Three motor wires enter a drone's electronics housing from above, through a slot in its cast roof. Rain and spray must not follow them.

The slot is 7 x 18 mm at the top with 2.5 mm corners. It narrows downward by 3 degrees a side, through 3.5 mm of metal. The wires have soft silicone insulation, 3.7 mm outside, and stand in one row along the slot, 5.5 mm apart, the middle one at its centre. The motor turns just above, so nothing may stand proud of the roof.

The wires carry 19 A and get warm. The seal meets pesticide and water but no pressure. It goes in before the wires are soldered. 12,000 a year.

The slot tapers, and that can do the sealing. A flat plug, 7.2 x 18.2 mm, starts 0.2 mm larger than the slot's mouth. Pushed in flush, it is squeezed by about 0.5 mm at its lower edge. That pressure also closes the three holes, which are cut to the wires' own 3.7 mm so that the soft insulation is not scraped while they are threaded.

The plug is 3 mm thick, so it fits within the 3.5 mm roof and leaves nothing standing up under the motor. Between the holes there is 1.8 mm of rubber, and about the same to the edges, so it presses evenly all round.

EPDM takes the warmth, water and farm chemicals. With straight sides and round holes the plug is die cut from sheet, and the slot's taper does what a moulded lip would do.

The part in CadQuery (millimetres):

```python
"""Phase seal. Shuts the pod's slot round the three phase leads"""

import cadquery as cq

PHASE_PITCH = 5.5
PHASE_SLOT_R = 2.5
PHASE_WIRE_D = 3.7
PHASE_SEAL = (7.2, 18.2)
PHASE_SEAL_T = 3
PHASE_HOLES = [(0, j * PHASE_PITCH) for j in (-1, 0, 1)]

result = (
    cq.Workplane("XY")
    .rect(*PHASE_SEAL)
    .extrude(PHASE_SEAL_T)
    .edges("|Z")
    .fillet(PHASE_SLOT_R)
    .pushPoints(PHASE_HOLES)
    .circle(PHASE_WIRE_D / 2)
    .cutThruAll()
)
```
